- Covers the infrared eye with which a floor robot finds its charging dock. It must pass infrared and hide the electronics.
- Datum: centre of the opening, on the inner face of the bumper's wall; z points outward.
- Opening: 48 × 14.5 mm, corner radius 4, in a wall 2 mm thick. The window goes in from behind.
- Eye: board 28 × 12 × 1.6 behind the window, with two 2 mm holes at x ±11, y 0. The window must locate it.
- Environment: dust, damp cloths, knocks from furniture on the wall around it.
- 300,000 a year.

Polycarbonate in a dark, infrared-passing tint does both jobs, and it survives knocks. A polished injection mould gives the optical faces without later work.

The lens is 47.8 × 14.3, which leaves 0.1 mm all round in the opening. It stands 1.8 forward in a 2 mm wall, so its face lies 0.2 below the surface and is spared most rubbing. Behind it a flange 1.4 thick reaches 1.8 beyond the opening on every side. That is the land for the glue. A push from outside pulls on this bond, and the sunk face keeps most pushes off it.

Two 1.9 pegs on the back enter the board's holes. They are 3 long, so 1.4 stands out behind the board for a drop of glue. The gate sits on the flange, where the bumper hides its mark.

The model, in OpenSCAD:

```openscad
// Front window.

$fn = 96;

PEG_D = 1.9;
FRONT_EYE = [48, 14.5];
EYE_PEGS = [[-11, 0], [11, 0]];
eps = 0.01;

module panes(size, r, grow = 0) {
    offset(r = r + grow)
        square([size[0] - 2 * r, size[1] - 2 * r], center = true);
}

module pad(start, end) {
    translate([0, 0, start])
        linear_extrude(end - start)
            children();
}

// Straight pins with a lead-in at the tip, pointing down.
module pegs(d, places, root, tip, lead = 0.3) {
    for (at = places)
        translate(at)
            rotate_extrude()
                polygon([
                    [0, tip],
                    [d / 2 - lead, tip],
                    [d / 2, tip + lead],
                    [d / 2, root + eps],
                    [0, root + eps]
                ]);
}

union() {
    pad(-eps, 1.8) panes(FRONT_EYE, r = 4, grow = -0.1);
    pad(-1.4, 0) panes(FRONT_EYE, r = 4, grow = 1.8);
    pegs(PEG_D, EYE_PEGS, -1.4, -4.4);
}
```
